The selector valve of a syringe pump joins the syringe to either the probe or the reservoir. Design its body.

Datum: the rotor's axis at the pump's mounting face, x outwards.

- Rotor: 16 mm diameter. Its flat end, reduced to 12 mm, seals at x 15, pressed outwards by springs with 140 N. A 2 mm groove in it joins two of three ports, 120 degrees apart on a 3.5 mm radius.
- A 16 mm bearing stands 2.5 mm proud of the mounting face and centres the body.
- Mounting: M4 threads 22.5 mm either side of the axis, horizontally.
- Syringe: vertical, from below, at x 20. Tubes leave 30 degrees above horizontal on each side: seen from the front, the reservoir's on the left and the probe's on the right. All use 1/4-28 flat-bottom threads and seat 9 mm from the axis.
- A 1/4-28 relief valve, 30 degrees below horizontal on the reservoir's side, must always be open to the syringe.

Water and ethanol, up to 6 bar. 300 a year.

Threads, a sealing face and solvents at 6 bar in one piece point to PEEK, milled and drilled from solid.

The body is a 35 mm round, 33 mm long, with three flats 16 mm from the axis, so that the syringe's port and the two tube ports start on square faces. A 16.2 mm bore, 15 mm deep, takes bearing and rotor; its floor is the seat. It is finished after the ports, since drilling them could disturb it, and then lapped.

Passages of 1.5 mm run in from the ports and meet 2 mm holes in the seat. The syringe's passage goes on to the centre, where the relief valve's passage meets it behind the seat. The rotor can therefore never shut the relief off.

At 6 bar over a 12 mm face, liquid lifts with 68 N, half the spring force. Two ears 6 mm thick carry the springs' 140 N to the screws.

A small hole in the underside of the bore lets any leak past the rotor drip out where it can be seen.

CAD program (build123d, mm):

```python
"""Valve body."""

from collections import namedtuple
from math import cos, radians, sin
from build123d import *

X, Y, Z = Vector(1, 0, 0), Vector(0, 1, 0), Vector(0, 0, 1)
CUT, BOTH = Mode.SUBTRACT, (-1, 1)
UNF = 6.35  # 1/4-28 flat-bottom port
CORE = {3: 2.5, 4: 3.3, 5: 4.2, 6: 5, UNF: 5.5, 8: 6.8, 12: 10.5}
CLEAR = {3: 3.4, 3.5: 3.9, 4: 4.5, 5: 5.5, 6: 6.6}
COUNTERBORE = {3: 6.5, 4: 7.5, 5: 9, 6: 11}
HEADS = {"ISO4762": {3: (5.5, 3), 4: (7, 4), 5: (8.5, 5), 6: (10, 6)}, "ISO7045": {3: (5.6, 2.4), 4: (8, 3.1)},
         "ISO7380": {3: (5.7, 1.65), 4: (7.6, 2.2)}, "TAPPING": {3.5: (6.6, 2.9)}}
BASE_T = 4
DECK = 48
SHEET = 2
CAB_W = 142
SEAM = 304
SIDE, INSIDE = CAB_W / 2, CAB_W / 2 - SHEET
NOSE = 529
COVER_T = 4
COVER_FLOOR = 10
BOARD_SIZE, BOARD_HOLES, STANDOFF_H = (200, 130, 1.6), (94, 118), 10
BEAM_L = 694
BEAM_H = 136
BEAM_BACK = 8
BEAM_T = 4
BEAM_PORTS = (44, 82, 94)  # middle and pitches
UPRIGHT = (132, 30, 282)
ARM_L, ARM_W, ARM_H, ARM_T, ARM_SEAT = 464, 60, 54, 3, -24
CARRIAGE_L = 63
CARRIAGE_H = 76
PLATE_T = 6
X_SCREW = 32
CHAIN_R = 25
CHAIN_AT = (20, 350)
Y_CARRIAGE_L = 62
Y_CARRIAGE_SIDE = 20
CLAMP_FACE = 40
CLAMP_H = 46
JAW_T = 6
Y_RANGE = (-4, 336)
HEIGHT_RANGE = (-158, 1)
NUT_FLANGE = 4
STATION_Y = Y_RANGE[0] + 2  # rinse well and ports lie short of the stop
Guide = namedtuple("Guide", "width height top block_w block_l")
WIDE_21, WIDE_12 = Guide(37, 11, 21, 68, 59), Guide(24, 8.5, 14, 40, 60)
NEMA17, NEMA23 = (42.3, 31, 22), (56.4, 47.14, 38.1)  # face, hole pitch, pilot
COLUMN_D, COLUMN_W, COLUMN_H, COLUMN_T, END_T = 72, 52, 324, 4, 5
SLOT_Y = -3
BELT_X = -4
BELT_Y = 10.5
DRIVE_Z = 50
IDLER_Z = 303.5
PULLEY_D = 13.6
BELT_T = 1.2
BELT_PLATE = (18.6, 19, 5)
BELT_BACK = BELT_X + PULLEY_D / 2 + BELT_T
SLIDE_Z = 229
SLIDE_FRONT = 29
HOLDER_X = (40, 61)
HOLDER_H = 40
PROBE_AT = (47, -11)
BOX_BACK = -57
THIN = 1.5
PLATE_BACK = -15
PLATE_Z = (-240, 60)
VALVE_D, VALVE_L, VALVE_FLAT, VALVE_TOP, VALVE_RIM, EAR_T = 35, 33, 16, 14.5, 3.5, 6
ROTOR_L = 12.5
ROTOR_BORE = 16.2
THRUST_H = 5
FACE_R = 3.5
FACE_HOLE = 2
PORT_X, PORT_DEEP, PASSAGE, PORT_ANGLES = 20, 7, 1.5, {"probe": 30, "inlet": 150, "syringe": 270}
RELIEF_ANGLE, RELIEF_DEEP = 210, 8.5
FINGER_TOP = -109
FINGER_H = 8
PUMP_SCREW, PUMP_RAIL_Y, SHELF, ANGLE = -42, 32, -192, (50, 30, 5, 68)
INJECTOR_D = 165
INJECTOR_W = 190
INJECTOR_LIP = 14
INJECTOR_VALVE = (44, 40)
BAR_T = 12
CAB = Pos(7, 83, DECK)
BEAM = CAB * Pos(41, SIDE, 208)
POST = Pos(81, BEAM.position.Y + BEAM_L, DECK)
ARM = BEAM * Pos(WIDE_21.top + CARRIAGE_L + PLATE_T, 42, 0)
CARRIAGE = ARM * Pos(56, 0, 0)
COLUMN = CARRIAGE * Pos(0, CLAMP_FACE + COLUMN_W / 2, -24)
SLIDE = COLUMN * Pos(0, 0, SLIDE_Z)
CAP = COLUMN * Pos(0, 0, COLUMN_H)
PROBE = SLIDE * Pos(*PROBE_AT, 0)
PUMP = CAB * Pos(NOSE - COVER_T + 1, 0, 254)
SYRINGE = PUMP * Pos(PORT_X, 0, 0)
PUMP_SLIDE = PUMP * Pos(PUMP_SCREW, 0, FINGER_TOP - FINGER_H)
RINSE = Pos(PROBE.position.X + STATION_Y, 362, DECK + SHEET)
INJECTOR = Pos(107.5, 743, DECK)
BAR = Pos(RINSE.position.X, POST.position.Y, 163)


def on(origin, way, *points):
    """Places at points of a sub-assembly, their z pointing out of the face."""
    return [origin * Plane(p, Y if abs(way.X) > 0.5 else X, way).location for p in points]


def grid(place, dx, dy, nx=2, ny=2):
    return [place * Pos((i - (nx - 1) / 2) * dx, (j - (ny - 1) / 2) * dy) for i in range(nx) for j in range(ny)]


def radial(angle):
    return Vector(0, cos(radians(angle)), sin(radians(angle)))


FLIP = Rot(180, 0, 0)
[X_RAIL] = on(BEAM, X, (0, BEAM_L / 2, 0))
[X_BLOCK] = on(BEAM, X, (0, ARM.position.Y - BEAM.position.Y, 0))
[X_MOTOR] = on(BEAM, Y, (X_SCREW, -SHEET, 0))
[X_NUT] = on(BEAM, Y, (X_SCREW, ARM.position.Y - BEAM.position.Y + ARM_W / 2, 0))
[X_BEARING] = on(BEAM, Y, (X_SCREW, BEAM_L + UPRIGHT[1], 0))
[Y_RAIL], [Y_BLOCK] = on(ARM, Y, (222, ARM_SEAT, 0)), on(CARRIAGE, Y, (0, ARM_SEAT, 0))
[Y_MOTOR], [Y_NUT] = on(ARM, X, (-PLATE_T, 0, 0)), on(CARRIAGE, -X, (-Y_CARRIAGE_L / 2, 0, 0))
[Z_MOTOR, IDLER] = on(COLUMN, -Y, (BELT_X, COLUMN_W / 2, DRIVE_Z), (BELT_X, COLUMN_W / 2 - COLUMN_T, IDLER_Z))
[BELT_CLAMP] = on(SLIDE, -X, (BELT_BACK, BELT_Y, 40))
PUMP_RAIL, PUMP_BLOCK = [p * Rot(0, 0, 90) for p in on(PUMP, -X, (PLATE_BACK, PUMP_RAIL_Y, -125), (PLATE_BACK, PUMP_RAIL_Y, FINGER_TOP - FINGER_H + 20))]
PUMP_MOTOR, PUMP_NUT = PUMP * Pos(PUMP_SCREW, 0, SHELF - ANGLE[2]), PUMP_SLIDE * Pos(0, 0, WIDE_12.block_w) * Rot(0, 0, 55)
VALVE_MOTOR, ROTOR = on(PUMP, X, (PLATE_BACK, 0, 0), (THRUST_H / 2, 0, 0))
FACE_PORT = {name: Rot(0, 0, a) * Pos(FACE_R, 0, ROTOR_L) for name, a in PORT_ANGLES.items()}
VALVE_PORT = {name: on(SYRINGE, radial(a), radial(a) * VALVE_FLAT)[0] for name, a in PORT_ANGLES.items()}
[RELIEF] = on(SYRINGE, radial(RELIEF_ANGLE), radial(RELIEF_ANGLE) * VALVE_D / 2)
BOARD, SUPPLY = on(CAB, -Y, (270, SIDE - STANDOFF_H, 110), (270, INSIDE, 237))  # the supply hangs on the wall, high above spills
CHAIN_ENDS = [BEAM * Pos(*CHAIN_AT, BEAM_T - BEAM_H / 2),
              BEAM * Pos(CHAIN_AT[0] + 2 * CHAIN_R, ARM.position.Y - BEAM.position.Y + 4, -CARRIAGE_H / 2) * Rot(0, 180, 0)]
[CONDUIT_CLIP] = on(BEAM, -X, (-BEAM_BACK, 398, 35))
[Z_SENSOR], [PUMP_SENSOR] = on(COLUMN, X, (COLUMN_T - COLUMN_D / 2, -6, 278)), on(PUMP, -X, (PLATE_BACK, 0, FINGER_TOP + 1.5))
[LAMP], EARTH = on(CAB, X, (NOSE - COVER_T, -29, 314)), CAB * Pos(45, -10, SHEET)
[PUMP_EARTH] = on(PUMP, -X, (PLATE_BACK, -32, -50))
[INJECTION_VALVE] = on(INJECTOR, X, (INJECTOR_D / 2 - SHEET, *INJECTOR_VALVE))
BRACKET = COLUMN * Pos(46, COLUMN_W / 2 + 41, DRIVE_Z)
[BOX_FACE] = on(CAP, -X, (BOX_BACK, 0, -35))
Screws = namedtuple("Screws", "standard d length grip places")
SCREWS = {
    "Chassis screw": Screws("ISO7045", 4, 6, SHEET, grid(CAB * Pos(215, -5, 0), 370, 90)),
    "Side screw": Screws("ISO7045", 4, 8, SHEET, on(CAB, -Y, *[(12.5, -INSIDE, 31 + 112 * k) for k in range(3)])),
    "Cover screw": Screws("ISO7045", 4, 8, SHEET, [p for s in BOTH for p in on(CAB, Y * s, *[(36 + 185 * k, s * INSIDE, SEAM + 8) for k in range(3)])]),
    "Front cover screw": Screws("ISO4762", 4, 16, COVER_FLOOR, grid(CAB * Pos(455, 0, 0), 0, 108, 1)),
    "Lip screw": Screws("TAPPING", 3.5, 9.5, SHEET, on(CAB, Y, (422, INSIDE, 13))),
    "Stud screw": Screws("ISO4762", 5, 12, SHEET, on(CAB, -Y, (52, SIDE, 362), (404, SIDE, 362))),
    "Bond screw": Screws("ISO7045", 4, 8, 0.8, [PUMP_EARTH]),
    "Earth screw": Screws("ISO7045", 4, 8, SHEET + 0.8, [EARTH * Pos(0, 0, -SHEET)]),
    "Board screw": Screws("ISO7045", 3, 6, BOARD_SIZE[2], grid(BOARD, *BOARD_HOLES, 3)),
    "Upright screw": Screws("ISO4762", 6, 16, BASE_T, grid(POST * Pos(0, UPRIGHT[1] / 2) * FLIP, 92, 0, 2, 1)),
    "Beam screw": Screws("ISO4762", 6, 16, SHEET, grid(on(BEAM, -Y, (BEAM_PORTS[0], 0, 0))[0], *BEAM_PORTS[1:])),
    "Beam end screw": Screws("ISO4762", 6, 35, 23, grid(on(BEAM, Y, (BEAM_PORTS[0], BEAM_L, 0))[0], *BEAM_PORTS[1:])),
    "X rail screw": Screws("ISO4762", 4, 12, 5.7, grid(X_RAIL, 50, 22, 13)),
    "X block screw": Screws("ISO4762", 5, 25, 19, grid(X_BLOCK * Pos(0, 0, WIDE_21.top), 29, 60)),
    "X motor screw": Screws("ISO4762", 4, 10, 5, grid(X_MOTOR * FLIP, NEMA23[1], NEMA23[1])),
    "X nut screw": Screws("ISO4762", 3, 10, NUT_FLANGE, grid(X_NUT, 0, 22, 1)),
    "End bearing screw": Screws("ISO7380", 4, 12, 4, grid(X_BEARING, 0, 32, 1)),
    "Chain screw": Screws("ISO7380", 3, 6, 2, [p for end in CHAIN_ENDS for p in grid(end * Pos(0, -30.5), 9, 0, 2, 1)]),
    "Conduit screw": Screws("ISO7045", 4, 6, 1, [CONDUIT_CLIP * Pos(14, 0)]),
    "Arm plate screw": Screws("ISO4762", 4, 16, PLATE_T, grid(Y_MOTOR, 68, 40)),
    "Arm screw": Screws("ISO4762", 4, 20, PLATE_T, grid(on(ARM, -X, (0, 0, 0))[0], 51, 40)),
    "Arm cap screw": Screws("ISO7380", 3, 8, ARM_T, on(ARM, -Z, *[(ARM_L - 5, s * 14, ARM_T - ARM_H / 2) for s in BOTH])),
    "Y rail screw": Screws("ISO4762", 4, 10, 4, grid(Y_RAIL, 40, 0, 10, 1)),
    "Y block screw": Screws("ISO4762", 3, 20, 17, grid(Y_BLOCK * Pos(0, 0, WIDE_12.top), 28, 28)),
    "Y motor screw": Screws("ISO4762", 3, 10, PLATE_T, grid(Y_MOTOR, NEMA17[1], NEMA17[1])),
    "Y nut screw": Screws("ISO4762", 3, 10, NUT_FLANGE, grid(Y_NUT, 0, 22, 1)),
    "Z clamp screw": Screws("ISO4762", 4, 20, 13, grid(on(CARRIAGE, Y, (0, Y_CARRIAGE_SIDE, 0))[0], 46, 12)),
    "Jaw screw": Screws("ISO4762", 4, 16, JAW_T + 1, on(CARRIAGE, X, (COLUMN_D / 2 - 1, 35.5, 0))),
    "Stop screw": Screws("ISO4762", 3, 5, 0, on(CARRIAGE, -Y, (-3, CLAMP_FACE, (CLAMP_H + HEADS["ISO4762"][3][0]) / 2 - HEIGHT_RANGE[0]))),
    "Z motor screw": Screws("ISO4762", 4, 10, 5, grid(Z_MOTOR * FLIP, NEMA23[1], NEMA23[1])),
    "Idler screw": Screws("ISO7380", 4, 8, COLUMN_T, [IDLER * FLIP]),
    "Belt screw": Screws("ISO4762", 3, 10, BELT_PLATE[2], grid(BELT_CLAMP, 13, 0, 2, 1)),
    "Holder screw": Screws("ISO4762", 3, 40, HOLDER_X[1] - SLIDE_FRONT + 0.5, grid(on(SLIDE, X, (SLIDE_FRONT, SLOT_Y, HOLDER_H / 2))[0], 0, 22, 1)),
    "Column cap screw": Screws("ISO7380", 4, 16, END_T + THIN, on(CAP, Z, (-3, -19, 0), (26, 19, 0))),
    "Z foot screw": Screws("ISO7380", 4, 12, 2.5, on(COLUMN, -Z, (-3, -19, 0), (26, 19, 0))),
    "Spring clip screw": Screws("ISO7045", 3, 6, THIN + 0.6, [BOX_FACE * Pos(0, 0, -THIN)]),
    "Bracket screw": Screws("ISO7380", 3, 6, THIN, grid(Z_MOTOR * Pos(0, 0, -41) * FLIP, 0, 32, 1)),
    "Solenoid screw": Screws("ISO7380", 3, 6, THIN, on(BRACKET, -X, (0, -27, -16), (0, -27, 6))),
    "Pump screw": Screws("TAPPING", 3.5, 13, 6, grid(on(PUMP, -X, (PLATE_BACK + 6, 0, sum(PLATE_Z) / 2))[0], 70, 284)),
    "Pump rail screw": Screws("ISO4762", 4, 10, 4, grid(PUMP_RAIL, 40, 0, 3, 1)),
    "Pump block screw": Screws("ISO4762", 3, 12, 9, grid(PUMP_BLOCK * Pos(0, 0, WIDE_12.top), 28, 28)),
    "Pump nut screw": Screws("ISO4762", 3, 10, NUT_FLANGE, grid(PUMP_NUT, 0, 22, 1)),
    "Pump motor screw": Screws("ISO4762", 3, 10, ANGLE[2], grid(PUMP_MOTOR, NEMA17[1], NEMA17[1])),
    "Angle screw": Screws("ISO4762", 4, 12, ANGLE[2], grid(on(PUMP, -X, (PLATE_BACK, 0, SHELF - 22))[0], 54, 0, 2, 1)),
    "Valve motor screw": Screws("ISO4762", 3, 8, 2, grid(VALVE_MOTOR * Rot(0, 0, 90) * FLIP, 50, 0, 2, 1)),
    "Valve screw": Screws("ISO4762", 4, 16, EAR_T, on(PUMP, X, (0, -22.5, 0), (0, 22.5, 0))),
    "Pump sensor screw": Screws("ISO7380", 3, 16, 8, grid(PUMP_SENSOR * Pos(0, -22), 0, 20, 1)),
    "Injector screw": Screws("ISO7045", 4, 6, SHEET, grid(INJECTOR * Pos(-(INJECTOR_D + INJECTOR_LIP) / 2, 0), 0, 150, 1)),
    "Injector cover screw": Screws("ISO7045", 4, 8, SHEET, [p for s in BOTH for p in grid(on(INJECTOR, Y * s, (0, s * (INJECTOR_W / 2 - SHEET), 14))[0], 135, 0, 2, 1)]),
    "Injection valve screw": Screws("ISO7380", 4, 10, 2 * SHEET, grid(INJECTION_VALVE, 0, 44, 1)),
    "Port bar screw": Screws("ISO4762", 5, 40, UPRIGHT[1], on(BAR, Y, (-132, 0, -BAR_T / 2), (-99, 0, -BAR_T / 2))),
}


def boss(d, z, places=(Pos(),), origin=Pos(), mode=Mode.ADD):
    with Locations(*[origin.inverse() * p * Pos(0, 0, sum(z) / 2) for p in places]):
        Cylinder(d / 2, abs(z[1] - z[0]), mode=mode)


def hole(d, z, places=(Pos(),), origin=Pos()):
    boss(d, z, places, origin, CUT)


def cleared(origin, *names, sunk=0):
    for s in map(SCREWS.get, names):
        hole(CLEAR[s.d], (0, s.grip), s.places, origin)
        if sunk:
            hole(COUNTERBORE[s.d], (s.grip, sunk), s.places, origin)


def port(places, origin, deep=PORT_DEEP):
    """1/4-28 flat-bottom port."""
    hole(UNF, (1.8 - deep, 0), places, origin)
    hole(CORE[UNF], (-deep, 0), places, origin)


with BuildPart() as part:
    with BuildSketch(Plane.YZ):
        Circle(VALVE_D / 2)
        RegularPolygon(VALVE_FLAT, 3, major_radius=False, rotation=90, mode=Mode.INTERSECT)
        with Locations((0, VALVE_TOP + 5)):
            Rectangle(VALVE_D, 10, mode=CUT)
    extrude(amount=VALVE_L)
    with BuildSketch(Plane.YZ.offset(VALVE_L)) as field:
        Circle(VALVE_D / 2 - VALVE_RIM)
        with Locations((0, VALVE_TOP - VALVE_RIM + 5)):
            Rectangle(VALVE_D, 10, mode=CUT)
        fillet(field.vertices().group_by(Axis.Y)[-1], 4.5)
    extrude(amount=-0.5, mode=CUT)
    with BuildSketch(Plane.YZ):
        SlotOverall(61, 16)
    extrude(amount=EAR_T)
    fillet([e for e in part.edges().filter_by(Axis.X) if abs(abs(e.center().Z) - 8) < 0.01 and abs(e.center().Y) < 20 and e.center().X < EAR_T], 4.5)
    hole(ROTOR_BORE, (-THRUST_H, ROTOR_L), [ROTOR], PUMP)  # the rotor seals on its lapped floor
    hole(FACE_HOLE, (0, 6), [ROTOR * p for p in FACE_PORT.values()], PUMP)
    port(VALVE_PORT.values(), PUMP)
    hole(PASSAGE, (FACE_R - VALVE_FLAT, 0), VALVE_PORT.values(), PUMP)
    port([RELIEF], PUMP, RELIEF_DEEP)
    hole(PASSAGE, (-(VALVE_D + PASSAGE) / 2, 0), [RELIEF], PUMP)  # the relief valve is open to the syringe however the rotor stands
    hole(PASSAGE, (-VALVE_FLAT, 0), [VALVE_PORT["syringe"]], PUMP)
    hole(PASSAGE, (-VALVE_FLAT, 0), [Pos(9, 5.5)])  # weep hole, which drips beside the slide's finger
    cleared(PUMP, "Valve screw")

result = part.part
```
